Four of these hang a drone's spray tank, with its battery and pump, between the landing legs. Datum: the leg's axis, at the bracket's middle.

- Leg: smooth round tube, 20 mm outside, not to be drilled here. The part must slide and turn on it until it is fixed.
- Tank: a flat face parallel to the leg. Two M4 threaded inserts stand proud of it, with their faces 21.5 mm from the leg's axis. Seen from the leg, they sit at 14.5 mm to the right and 30 mm up, and at 14.5 mm to the left and 30 mm down.
- The inserts' spacing scatters by 1.3 mm.
- Their screws are driven from the far side, past the leg.
- Load: 40 N along the leg, 120 N in a hard landing.
- Crop chemicals, washing.
- 8,000 a year.

The bracket has to hold by grip alone, yet move freely first. So it is a slit sleeve round the leg with a flat foot toward the tank. The foot is screwed down first, then the sleeve is pinched, and nothing is forced. The bore narrows to 20.2 mm in the middle. At 20.0 mm it would have no play on the 20 mm leg, and a tube 0.1 mm over size would drag. Pinching takes the 0.2 mm up with about 0.6 mm of the slit's 2 mm.

The sleeve is 48 mm long with a 3.2 mm wall. It ends 24 mm from the middle, short of the M4 heads at 30 mm, so a driver passes beside the leg. Three M3 screws close the 2 mm slit. At a friction of 0.2, holding 120 N takes about 100 N from each, which is little for an M3.

The foot is about 4 mm thick and reaches out only toward its two screws, on opposite corners. Their holes are 5.5 mm, which takes up the inserts' scatter. Two ribs join foot and sleeve.

I mould it in PA6-GF30, drawn along the leg and parted in the middle. A side core divides the pinch ear into three lugs, which avoids one thick lump. The screw holes are drilled.

CAD program (build123d, mm):

```python
"""Tank bracket. z runs up the leg, y toward the tank."""

from math import cos, radians, sin, tan
from build123d import *

DRAFT = 0.6
SLOPE = tan(radians(DRAFT))
WALL_FILLET = 1
LEG_D = 20
TANK_STANDOFF = 22
BRACKET_L = 48
BRACKET_PLAY = 0.2  # the sleeve slides and turns on the leg until it is pinched
BRACKET_PINCH = [17, 0, -17]
BRACKET_SCREWS = [(14.5, 30), (-14.5, -30)]  # beside the leg, where a driver reaches them
BRACKET_HOLE = 5.5  # takes up the scatter of the tank's shrinkage
BRACKET_EAR_Y, BRACKET_EAR_GAP = -17.5, 7
INSERT_PROUD = 0.5


def polar(r, angle):
    return r * cos(radians(angle)), r * sin(radians(angle))


def turn(points, angle):
    c, s = polar(1, angle)
    return [(x * c - y * s, x * s + y * c) for x, y in points]


def rectangle(x0, x1, y0, y1):
    return [(x0, y0), (x1, y0), (x1, y1), (x0, y1)]


def inset(points, by):
    """The polygon with every side moved inward."""
    before, after = points[-1:] + points[:-1], points[1:] + points[:1]
    sense = 1 if sum(p[0] * q[1] - p[1] * q[0] for p, q in zip(points, after)) > 0 else -1
    moved = []
    for a, p, b in zip(before, points, after):
        u, v = (Vector(p) - Vector(a)).normalized(), (Vector(b) - Vector(p)).normalized()
        k = sense * by / (1 + u.dot(v))
        moved.append((p[0] - k * (u.Y + v.Y), p[1] + k * (u.X + v.X)))
    return moved


def faceted(points, levels, at=Plane.XY):
    """A polygon carried through levels (height, inset), with flat sides."""
    rings = [[at.from_local_coords((x, y, z)) for x, y in inset(points, by)] for z, by in levels]
    sides = [[a[i - 1], a[i], b[i], b[i - 1]] for a, b in zip(rings, rings[1:]) for i in range(len(points))]
    return Solid(Shell([Face(Wire.make_polygon(f)) for f in (rings[0], *sides, rings[-1])]))


def drafted(points, z0, z1, at=Plane.XY, draft=DRAFT):
    """A prism that has the polygon's size at z0 and narrows toward z1."""
    return faceted(points, [(z0, 0), (z1, abs(z1 - z0) * tan(radians(draft)))], at)


def parted(points, below, above, at=Plane.XY, draft=DRAFT):
    """A prism that narrows both ways from its parting plane."""
    return faceted(points, [(z, abs(z) * tan(radians(draft))) for z in (below, 0, above)], at)


def rod(a, b, d, draft=0):
    """A cylinder from a to b, or a cone that narrows toward b."""
    way = Vector(b) - Vector(a)
    if draft:
        return Solid.make_cone(d / 2, d / 2 - way.length * tan(radians(draft)), way.length, Plane(a, z_dir=way))
    return Solid.make_cylinder(d / 2, way.length, Plane(a, z_dir=way))


def post(xy, z0, z1, d, draft=0):
    return rod((*xy, z0), (*xy, z1), d, draft)


def cut(*solids):
    add(list(solids), mode=Mode.SUBTRACT)


def corners(shape, sense=-1, least=55):
    """The edges at which the skin turns by more than the least angle: inside corners, or with sense 1 outside ones."""
    sides = {}
    for face in shape.faces():
        for edge in face.edges():
            sides.setdefault(edge, []).append((face.normal_at(edge @ 0.5), edge % 0.5))
    return ShapeList(edge for edge, ((a, way), *other) in sides.items() for b, _ in other if a.get_angle(b) > least and sense * a.cross(b).dot(way) > 0)


def pocket(room, radius, mouth, axis=Axis.Z):
    """The room of a moulded pocket with its corners rounded, but for those of its open end, which lies at mouth along the axis."""
    room = room.solid()
    return room.fillet(radius, corners(room, 1, 20) - room.edges().filter_by_position(axis, mouth - 0.01, mouth + 0.01))


def drill(holes):
    cut(*(rod(Vector(at) - Vector(way) * 0.5, Vector(at) + Vector(way) * depth, d) for at, way, d, depth in holes))


BRACKET_FOOT = TANK_STANDOFF - INSERT_PROUD


def bracket_drillings():
    return [((x, BRACKET_FOOT - 4, z), (0, 1, 0), BRACKET_HOLE, 5) for x, z in BRACKET_SCREWS] + [((5.5, BRACKET_EAR_Y, z), (-1, 0, 0), 3.4, 12) for z in BRACKET_PINCH]


def bracket_core():
    """A side core parts the ear into three lugs."""
    gaps = [drafted(rectangle(-7, 7, z - BRACKET_EAR_GAP / 2, z + BRACKET_EAR_GAP / 2), 24, 13.6, Plane.XZ, 1) for z in (BRACKET_PINCH[0] / 2, BRACKET_PINCH[-1] / 2)]
    return [pocket(gap, WALL_FILLET, -24, Axis.Y) for gap in gaps]


drilled = True

h, (x, z) = BRACKET_L / 2, BRACKET_SCREWS[0]
foot = [(x + 7, 0), (x + 7, z + 7), (x - 8, z + 7), (-10, h), (-x - 7, 0)]
with BuildPart() as bracket:
    add([post((0, 0), 0, h * k, LEG_D + 6.6, DRAFT) for k in (1, -1)])
    add(parted(rectangle(-5, 5, -22.5, -11), -h + 2, h - 2))
    add(parted(rectangle(-x - 6, x + 6, BRACKET_FOOT - 3.8, BRACKET_FOOT + z * SLOPE), -z - 6, z + 6) & faceted(foot[:-1] + turn(foot[:-1], 180), [(0, 0), (-30, 0)], Plane.XZ))
    add([parted(rectangle(x - 1.5, x + 1.5, 8, BRACKET_FOOT - 1), -h + 1, h - 1) for x in (7.5, -7.5)])
    fillet(corners(bracket.part, least=30), WALL_FILLET)
    cut(*bracket_core())
    for k in (1, -1):
        cut(post((0, 0), h * k, 0, LEG_D + BRACKET_PLAY + 2 * h * SLOPE, DRAFT), faceted(rectangle(-1, 1, -24, -8), [(0, 0), (h * k, -h * SLOPE)]))
    if drilled:
        drill(bracket_drillings())

result = bracket.part
```
